Two of these carry a detachable 36 kg trimmer behind a slope mower, each taking 180 N at rest and about three times that over bumps. Measured from the centre of the trimmer's 22 mm cross hole, the trimmer also needs a 7 mm hole 26 mm below and an upright 15 by 72 mm opening in a rear face 31 mm behind; the bracket joins a 35 mm round leg whose axis passes 43.5 mm in front at hole height and leans 10 degrees, foot forward. A separate flat side plate, 4 mm thick with its inner face 17.6 mm from the centre plane, closes one side, and the maker needs 400 brackets a year for outdoor use.

Since the loose plate closes one side, this piece needs only a rear web and one leg: a single fold in 4 mm S235, laser-cut. A full U this narrow and up to 90 mm deep would be hard to get off a press brake.

The leg's inner face also stands 17.6 mm from the centre plane, so the pair straddles the 35 mm tube with 0.1 mm a side. Its front edge slopes with the tube and reaches 6 mm past the tube's axis, which leaves a long line for welding on the tube's flank.

The web is 110 mm high, 19 mm more than the slot at each end. The slot sits 2 mm off the centre plane, which leaves 8 mm of flat metal both to the bend and to the welded edge. At 540 N the 22 mm hole bears 540 / (2 × 22 × 4) = 3 MPa with the side plate sharing, so wear matters more than strength.

The part in CadQuery (millimetres):

```python
"""Hitch bracket."""

from math import radians, tan
import cadquery as cq

BRACKET = 4
WELD_GAP = 0.1
CAGE_D = 35
RAIL_Z = 372
TAIL_X = 640
LEG_LEAN = 10
HITCH_X, HITCH_TOP, HITCH_BOTTOM, HITCH_WEB = 697, 328, 218, 31
CLEVIS_GAP = CAGE_D + 2 * WELD_GAP  # between the bracket's leg and the side plate: the tube and 0.1 a side
CLEVIS_WIDTH = CLEVIS_GAP + 2 * BRACKET


def leg_x(z):
    return TAIL_X - (RAIL_Z - z) * tan(radians(LEG_LEAN))


half = (HITCH_TOP - HITCH_BOTTOM) / 2
front = [leg_x(z) - (HITCH_X - HITCH_WEB) - 6 for z in (HITCH_TOP, HITCH_BOTTOM)]
web_end = CLEVIS_GAP / 2 - WELD_GAP

# the side view over the full width, with the outside of the bend
bracket = (
    cq.Workplane("XZ", origin=(0, web_end, 0))
    .polyline([(HITCH_WEB, half), (HITCH_WEB, -half), (front[1], -half), (front[0], half)])
    .close()
    .extrude(web_end + CLEVIS_WIDTH / 2)
    .edges("|Y").edges("not >X").fillet(4)
    .edges("|Z and >X and <Y").fillet(2 * BRACKET)
)

# the space inside the web and the leg
inside = (
    cq.Workplane("XY")
    .box(100, CLEVIS_WIDTH, 3 * half, centered=(False, False, True))
    .edges("|Z and >X and <Y").fillet(BRACKET)
    .translate((HITCH_WEB - BRACKET - 100, -CLEVIS_GAP / 2, 0))
)
bracket = bracket.cut(inside)

# bores through the leg: (diameter, x, z)
for d, x, z in [(22, 0, 0), (7, 0, -26)]:
    bracket = bracket.cut(cq.Workplane("XZ").center(x, z).circle(d / 2).extrude(CLEVIS_WIDTH))

# upright slot in the web
slot = cq.Workplane("YZ", origin=(HITCH_WEB, 2, 0)).slot2D(72, 15, 90).extrude(-BRACKET)
bracket = bracket.cut(slot)

result = bracket
```
